A stepper motor with four phase states must make 200 steps a turn, and this sheet, stacked into 12.5 mm cores, gives its rotor the teeth. The cores sit in pairs on either side of a ring magnet, with the teeth of one half a pitch on from the other's. One kind of sheet should serve both. The shaft is the datum: Ø18.96, with a keyway 5.04 mm wide and 1.7 mm deep. Outside, the stator's bore is Ø50 and the air gap is 0.08 mm. Shared among 150 sheets, the 8.5 N·m of torque comes to 0.06 N·m each. The yearly need is 4.32 million.

200 steps over four phase states make 50 teeth, 7.2° apart. The gaps between them are vees 2 mm wide and 1.8 mm deep with a rounded root, so a tooth is narrow at the air gap and gets stronger towards its foot.

The sheet is 0.5 mm M400-50A from a progressive die, the only sensible way to make millions. The finished diameter is 49.84 mm, ground on the assembled rotor, since stacked sheets alone wouldn't hold a 0.08 mm gap.

The bore is Ø19 with a key 5 mm wide and 1.5 mm high. The key's middle lies 1.8°, a quarter pitch, from the nearest tooth gap. Turn a core over and that quarter changes sides, so its teeth stand half a pitch on. The same sheet thus serves both cores of a pair, and one straight keyway aligns them all.

Four half-sheared pegs, Ø2.5 on a Ø36 circle, lock each sheet to the next.

CAD program (CadQuery, mm):

```python
"""Rotor sheet."""

import cadquery as cq

EDGE_BREAK = 0.3
SHEET_T = 0.5
PEG_D, PEG_HEIGHT, PEG_GRIP = 2.5, 0.25, 0.02  # half-sheared interlocks
BORE, AIR_GAP = 50, 0.08  # bore honed, rotor ground
GAP_WIDTH, GAP_POINT, GAP_R = 2, 2.8, 0.5  # a tooth gap is a vee with a rounded root
ROTOR_PEG_CIRCLE = 36
ROTOR_PEGS = 4
ROTOR_TEETH = 50
CORE_BORE, KEY_WIDTH, KEY_HEIGHT = 19, 5, 1.5  # each rotor sheet has a key in its bore
ROTOR_D = BORE - 2 * AIR_GAP


def tooth_gap(over=0.2):
    """The gap between two teeth, cut inward from the rim at the origin, with +x outward."""
    wide = GAP_WIDTH / 2 * (1 + over / GAP_POINT)
    return (
        cq.Workplane("XY")
        .polyline([(over, -wide), (over, wide), (-GAP_POINT, 0)])
        .close()
        .extrude(SHEET_T)
        .edges("|Z and <X")
        .fillet(GAP_R)
        .val()
    )


def keyed_bore():
    key = (
        cq.Workplane("XY", origin=(0, CORE_BORE / 2 - KEY_HEIGHT, 0))
        .box(KEY_WIDTH, KEY_HEIGHT + 1, SHEET_T, centered=(True, False, False))
        .edges("|Z and <Y")
        .fillet(EDGE_BREAK)
    )
    return cq.Workplane("XY").circle(CORE_BORE / 2).extrude(SHEET_T).cut(key)


gap = tooth_gap()

sheet = (
    cq.Workplane("XY")
    .circle(ROTOR_D / 2)
    .extrude(SHEET_T)
    .polarArray(ROTOR_D / 2, 90 + 360 / ROTOR_TEETH * 0.25, 360, ROTOR_TEETH)
    .cutEach(lambda loc: gap.moved(loc))
    .cut(keyed_bore())
)

peg_holes = (
    cq.Workplane("XY")
    .polarArray(ROTOR_PEG_CIRCLE / 2, 0, 360, ROTOR_PEGS)
    .circle(PEG_D / 2)
    .extrude(PEG_HEIGHT)
)
pegs = (
    cq.Workplane("XY", origin=(0, 0, SHEET_T))
    .polarArray(ROTOR_PEG_CIRCLE / 2, 0, 360, ROTOR_PEGS)
    .circle((PEG_D + PEG_GRIP) / 2)
    .extrude(PEG_HEIGHT)
)

result = sheet.cut(peg_holes).union(pegs)
```
